Behind this cover a technician greases a lift's ball screw a few times a year. The rest of the time it closes the back of a machine cabinet.

Datum: the middle of the opening's lower edge.

- The opening is 579 mm high and 548.7 mm wide between the cabinet's side sheets, whose outer faces are 554 mm apart.
- Above and below it are flat steel flanges with M5 nuts behind them, 220 mm each side of the middle: 12 mm below the lower edge and 12 mm above the upper one.
- A cable grommet's rim begins 27 mm below the lower edge, and must stay free.
- It should come off with one hex key and be light enough for one hand.
- No load but a knock or a leaning person.
- Dry hall, IP20. Needed: 300 a year.

A flat sheet is enough, because the flanges above and below support it and nothing hangs on it. A person who leans on its middle with 250 N bends it as a strip that spans 579 mm: 250 × 579 / 4 = 36 200 N mm, on 548.7 × 1.9² / 6 = 330 mm³, gives 110 MPa. That is below the 140 MPa from which DC01 may yield, so the sheet bows in by some 15 mm and springs back. Folded edges would stiffen it, but would add four bends for a cover that only sees knocks and leaning.

It is cut by laser from 1.9 mm DC01 and painted. At 548.7 x 627 mm it weighs 54.9 × 62.7 × 0.19 cm × 7.85 g/cm³ = 5.1 kg, which one hand can hold while the other turns the screws.

The panel overlaps the opening by 24 mm at top and bottom. That puts the screws in the middle of the overlap, 12 mm from both edges, and leaves 3 mm to the grommet's rim. In width it matches the opening and stays inside the side sheets' outer faces.

Four 5.5 mm holes give the M5 screws 0.5 mm of play for a welded cabinet's errors. The corners are rounded to 5 mm, since the panel is handled bare-handed.

CAD program (build123d, mm):

```python
"""Rear panel. z = 0 is the floor, and the brief's datum, the middle of the opening's lower edge, lies at (0, 0, 305). x = 0 is the face that lies on the flanges; the outside looks toward -x."""

import math
from build123d import *

def sin(angle):
    return math.sin(math.radians(angle))


def tan(angle):
    return math.tan(math.radians(angle))


NECK, MOTOR_NECK = 22, 25  # panel devices, M22 x 1; the lift motor's socket, M25 x 1.5
CLEAR = {2: 2.4, 2.5: 2.9, 3: 3.4, 4: 4.5, 5: 5.5, 6: 6.6, 8: 9, 10: 11, 12: 13.5, NECK: 22.5, MOTOR_NECK: 25.5}
CAB_Y = 277
SHEET = 2.66
THIN = 1.9
CAB_IN = CAB_Y - SHEET
KICK_Z = 305
HEADER_Z = 884
REAR_SCREWS = [(y, z) for y in (-220, 220) for z in (KICK_Z - 12, HEADER_Z + 12)]
CUT = Mode.SUBTRACT


def outline(points):
    """A face through points (x, y); a third number breaks that corner: a chamfer, or if negative a radius."""
    edges, ends = [], []
    for before, here, after in zip([points[-1], *points], points, [*points[1:], points[0]]):
        corner, size = Vector(*here[:2]), here[2] if len(here) > 2 else 0
        back, on = ((Vector(*p[:2]) - corner).normalized() for p in (before, after))
        half = back.get_angle(on) / 2
        leg = size if size >= 0 else -size / tan(half)
        ends.append((corner + back * leg, corner + on * leg))
        if size > 0:
            edges.append(Edge.make_line(*ends[-1]))
        elif size < 0:
            crown = corner + (back + on).normalized() * -size * (1 / sin(half) - 1)
            edges.append(Edge.make_three_point_arc(ends[-1][0], crown, ends[-1][1]))
    edges += [Edge.make_line(a[1], b[0]) for a, b in zip(ends, [*ends[1:], ends[0]]) if (a[1] - b[0]).length > 1e-6]
    return Face(Wire(edges))


def revolved(points):
    """The solid that a half section (r, z) sweeps about z."""
    return Solid.revolve(Plane.XZ * outline(points), 360, Axis.Z)


def turned(points, mode=Mode.ADD):
    add(revolved(points), mode=mode)


def sleeve(inside, outside, z0, z1, mode=Mode.ADD, edge=0):
    turned([(inside / 2, z0, edge), (outside / 2, z0, edge), (outside / 2, z1, edge), (inside / 2, z1, edge)], mode)


def drilled(d, depth):
    sleeve(0, d, -depth, 0, CUT)


def corners(x, y):
    return [(-x, -y), (x, -y), (x, y), (-x, y)]


def along_x(face, x0, x1, mode=Mode.ADD):
    extrude(Pos(x0, 0, 0) * (Plane.YZ * face), x1 - x0, dir=(1, 0, 0), mode=mode)


def rounded(w, h, r):
    return outline([(x, y, -r) for x, y in corners(w / 2, h / 2)])


FACING_RIGHT = Rot(0, 90, 0)

z0, z1 = KICK_Z - 24, HEADER_Z + 24
with BuildPart() as panel:
    along_x(Pos(0, (z0 + z1) / 2) * rounded(2 * CAB_IN, z1 - z0, 5), -THIN, 0)
    with Locations(*[Pos(0, y, z) * FACING_RIGHT for y, z in REAR_SCREWS]):
        drilled(CLEAR[5], THIN)

result = panel.part
```
